Please design the tube that carries a motor on each corner arm of a six-rotor drone. Four per aircraft, 2,000 a year.

Measure from the fold's pivot, along the arm. Four clamps, each 6 mm wide and bored for 20 mm tube, are centred at 11.5, 29.5, 263 and 313 mm. The motor axis is at 288 mm. Each clamp half has a 3 mm peg that must set the tube's reach and roll: level and crosswise in the first two clamps, upright in the last two. The hinge needs the first 8 mm from the pivot free. Three 2.3 mm motor leads run inside, through a rubber bush at each end.

Full thrust is 20.6 N upward at the motor; the acceptance test doubles it to 41 N. Keep the bend at full thrust under 1 mm, and the tube light. The customer's workshop fits spares without a jig. Outdoors, dry.

Stiffness for its weight decides this one. A 20 mm tube of 7075-T6 with 0.8 mm wall weighs about 42 g and bends 20.6 x 255³ / (3 x 71,700 x 2,230) = 0.7 mm at full thrust. The test load gives 41 x 255 / 223 = 47 MPa at the root clamp, a tenth of yield. Carbon tube would be lighter, but this one takes clamping and cross holes without splitting.

It is sawn from drawn stock to 307.5 mm, flush with the outer faces of the first and last clamps. Then four 3.1 mm cross holes are drilled in one jig, 3, 21, 254.5 and 304.5 mm from the inner end. Holes and ends are deburred inside the bore too, since a burr there would cut the motor leads. The jig fixes reach and roll, so a spare drops onto its pegs. The root holes run level, on the neutral plane of bending. The upright pair sits near the motor, where the moment is small. The 18.4 mm bore leaves ample room for bushes and leads.

The part in FreeCAD (millimetres):

```python
"""Short arm tube. z runs outward from its inner end, which lies 8.5 mm from the fold's pivot; x is upright, y level and crosswise."""

import math
import FreeCAD as App
import Part
from FreeCAD import Vector

WHEELBASE, ARM_COUNT, RISE = 850, 6, 3
SIDE_PIVOT, CORNER_PIVOT = 100, 138
TUBE_D = 20
TUBE_START = 8.5
ARM_WALL = 0.8
CLAMP_H = 13.5
CLAMP_T = 6
PEG_HOLE = 3.1
ROOT_CLAMPS = (11.5, 29.5)
MOUNT_SPAN = 50
MOTOR_PLATE_T = 2
SIDES = (1, -1)
LONG_ARMS = (0, 3)
PIVOTS = [SIDE_PIVOT if k in LONG_ARMS else CORNER_PIVOT for k in range(ARM_COUNT)]
MOTOR_Z = CLAMP_H + MOTOR_PLATE_T
REACHES = [round((WHEELBASE / 2 - r + MOTOR_Z * math.sin(math.radians(RISE))) / math.cos(math.radians(RISE))) for r in PIVOTS]


def tube(d, wall, length):
    return Part.makeCylinder(d / 2, length).cut(Part.makeCylinder(d / 2 - wall, length))


def arm_tube_length(k):
    return REACHES[k] + (MOUNT_SPAN + CLAMP_T) / 2 - TUBE_START


def peg_holes(k):
    """Cross holes for the clamps' pegs, each with its z along the hole. At the root they lie in the neutral plane of the lift's bending."""
    along_y = App.Rotation(Vector(1, 0, 0), 90)
    along_x = App.Rotation(Vector(0, 1, 0), 90)
    return [*(App.Placement(Vector(0, 0, u - TUBE_START), along_y) for u in ROOT_CLAMPS),
            *(App.Placement(Vector(0, 0, REACHES[k] + s * MOUNT_SPAN / 2 - TUBE_START), along_x) for s in SIDES)]


k = 1

peg = Part.makeCylinder(PEG_HOLE / 2, 2 * TUBE_D, Vector(0, 0, -TUBE_D))
piece = tube(TUBE_D, ARM_WALL, arm_tube_length(k))
for hole in peg_holes(k):
    piece = piece.cut(peg.transformed(hole.toMatrix()))

result = piece
Part.show(result)
```
